We need the two lengthwise members that hold up the robot's deck, 1,000 a year in all. Each runs between two corner posts whose facing sides are 588.25 mm apart.

Take the datum at mid length on the top face, with x forward. Four cross bearers lie on top, centred at x = -200, -105, 60 and 225. Each is held by two M5 screws, 28.5 mm either side of its centre. On the right-hand member, socket panels screw to the inward side with M5 at x = 140, 165, 268 and 285, 13 mm below the top. There is no access to the far side of any screw once the frame is welded.

In the worst case a badly placed load puts the full 1,000 N on one member at mid span. The bearers must lie flat on the top face. Indoor use.

With no access behind the screws, the threads have to be set from outside. That suggests a tube with blind rivet nuts. I use 25.4 mm square S235 tube with a 3 mm wall, sawn to 588.25 mm so that it just fills the gap and can be welded to the posts.

Taken as simply supported, 1,000 N at mid span gives 1,000 x 588 / 4 = 147 N m. With a nut hole in the top wall the section modulus is about 1,280 mm³, so the stress is about 115 MPa, half of yield.

Eight 7 mm holes on top and four on one side take the nuts. Each is countersunk to 8 mm, so the heads sit flush and the bearers lie flat. Both members get the side holes, though only one uses them; one drilling jig and one part then serve both sides.

CAD program (build123d, mm):

```python
"""Top rail. The origin is at mid length on the tube's axis, 12.7 mm below the datum on the top face; +y is the inward side of the right-hand member."""

from build123d import *

POST_X = 310
RIVET_HOLE = 7
RIVET_HEAD = 8
POST = 31.75
RAIL = 25.4
TUBE_WALL = 3
RAIL_TOP = 325
BEARER_X = (-200, -105, 60, 225)
BEARER_SCREW = 28.5
PANEL_SCREW_Z = 312
STOP_PANEL_SCREWS, POWER_PANEL_SCREWS = (140, 165), (268, 285)


def tube_section(size):
    with BuildSketch() as section:
        RectangleRounded(size, size, TUBE_WALL + 1)
        RectangleRounded(size - 2 * TUBE_WALL, size - 2 * TUBE_WALL, 1, mode=Mode.SUBTRACT)
    return section.sketch


BEARER_NUTS = [Pos(x + s * BEARER_SCREW, 0, RAIL / 2) for x in BEARER_X for s in (-1, 1)]
PANEL_NUTS = [Pos(x, RAIL / 2, PANEL_SCREW_Z - RAIL_TOP + RAIL / 2) * Rot(-90, 0, 0) for x in STOP_PANEL_SCREWS + POWER_PANEL_SCREWS]

with BuildPart() as rail:
    extrude(Plane.YZ * tube_section(RAIL), POST_X - POST / 2, both=True)
    with Locations(BEARER_NUTS + PANEL_NUTS):
        CounterSinkHole(RIVET_HOLE / 2, RIVET_HEAD / 2, 2 * TUBE_WALL, 90)

result = rail.part
```
